The outer end of a drone's right tail panel is open and needs a closing piece. x runs outboard along the panel, y aft with the trailing edge at 0, in mm.

- The panel's two skins, each 0.6 thick, end at x 560. The section there is a symmetrical NACA four-digit one, 146 long and 18.4 deep, with a trailing edge 1.2 thick.
- The panel's 12 mm spar ends at x 545, and the piece must not touch it.
- It is bonded in and carries only air load and knocks in handling.
- It sits far behind the balance point, so it should be light.
- It may reach to x 620 at most.
- Sun and rain; painted white with the rest.
- 60 a year, and the outline may still change.

A small sculpted end whose outline may change is a clear case for sintering in PA12: there is no tool to alter.

It continues the panel's section from x 560.2 and thins to 4.4 mm at about x 606, with the chord shrinking to 96 mm. The end turns down by 18 mm. The trailing edge stays 1.2 mm thick all the way, which matches the panel and prints and handles without chipping.

A spigot reaches about 9 mm into the panel, 0.1 mm inside the skins for glue, and stops 6 mm short of the spar's end. It leaves out the last 16 mm toward the trailing edge, where the room between the skins narrows to nothing.

To save weight the piece is hollow from the spigot's open end to x 580, with about 2 mm from the outer surface to the hollow below and up to 4 mm above. Beyond that it stays solid, which helps against knocks but makes it heavier than it should be so far behind the balance point: the piece is still 15.4 mm deep at x 580 and 10.4 mm at x 596. The hollow must be carried on to x 596, which saves about 9 g and leaves the end beyond it solid against knocks.

The part in CadQuery (millimetres):

```python
"""Right tail tip. It is mirrored from the left one, so outboard is -x here; z is up from the panel's chord."""

import math
import cadquery as cq

GLUE = 0.1
SEAM = 0.2
SKIN = 0.6
SPIGOT = 10
TAIL_TIP = 560
TAIL_CHORD = (182, 146)
TAIL_DEPTH = (21.5, 18)
TAIL_CAMBER = 0
TAIL_TIPS = [(580, 0, -2, 143, 15, 0, -12), (596, -2, -9, 132, 10, 0, -28), (606, -8, -18, 96, 4, 0, -38)]
CORE_EDGE = -16  # rigid foam under the skins


def foil_point(chord, depth, camber, u, inset=0.0):
    """A point on a NACA four-digit section whose trailing edge is two skins thick: u runs from -1 below, round the nose, to 1 above."""
    def skin(u):
        f = u * u
        half = 5 * depth * (0.2969 * abs(u) - 0.126 * f - 0.3516 * f ** 2 + 0.2843 * f ** 3 - 0.1036 * f ** 4) + SKIN * f
        rise = camber * chord * (f * (0.8 - f) / 0.16 if f < 0.4 else (1 - f) * (f + 0.2) / 0.36)
        return cq.Vector(chord * (f - 1), rise + math.copysign(half, u))
    along = (skin(u + 1e-6) - skin(u - 1e-6)).normalized()
    return skin(u) + cq.Vector(along.y, -along.x) * inset


def foil_edge(sketch, foil, u0, u1, inset, count):
    at = lambda k: foil_point(*foil, u0 + (u1 - u0) * k / count, inset)
    ends = [(at(k + 0.001) - at(k - 0.001)) * (1 / 0.002) for k in (0, count)]
    return sketch.spline([at(k) for k in range(count + 1)], ends, parameters=list(range(count + 1)), scale=False)


def foil_wire(place, foil, inset=0.0, fore=None, aft=0.0):
    """The section on its plane, between y = fore (or its nose) and y = aft."""
    sketch = cq.Workplane(place)
    last = math.sqrt(1 + aft / foil[0])
    if fore is None:
        return foil_edge(sketch, foil, -last, last, inset, 24).close()
    first = math.sqrt(1 + fore / foil[0])
    upper = foil_point(*foil, first, inset)
    sketch = foil_edge(sketch, foil, -last, -first, inset, 6).lineTo(upper.x, upper.y)
    return foil_edge(sketch, foil, first, last, inset, 6).close()


def section_plane(x, y=0, z=0, roll=0):
    """A plane across the panel, its x along the chord, leaning by roll degrees."""
    a = math.radians(roll)
    return cq.Plane(origin=(x, y, z), xDir=(0, 1, 0), normal=(math.cos(a), 0, math.sin(a)))


def panel_foil(x):
    t = x / TAIL_TIP
    return (*(a + (b - a) * t for a, b in (TAIL_CHORD, TAIL_DEPTH)), TAIL_CAMBER)


def panel_tip():
    start = TAIL_TIP + SEAM
    root = panel_foil(start)
    rows = [(section_plane(start), root), *((section_plane(x, y, z, roll), foil) for x, y, z, *foil, roll in TAIL_TIPS)]
    rooms = [(section_plane(TAIL_TIP - SPIGOT - 1), root), *rows[1:len(rows) - 2]]

    body = cq.Solid.makeLoft([foil_wire(place, foil).val() for place, foil in rows])
    spigot = foil_wire(section_plane(start + 1), root, SKIN + GLUE, aft=CORE_EDGE).extrude(-SPIGOT)
    room = cq.Solid.makeLoft(
        [foil_wire(place, foil, 2.6, -0.92 * foil[0], -0.24 * foil[0]).val() for place, foil in rooms], True)
    return cq.Workplane(obj=body).union(spigot).cut(cq.Workplane(obj=room))


left = panel_tip()
result = left.mirror("YZ")
```
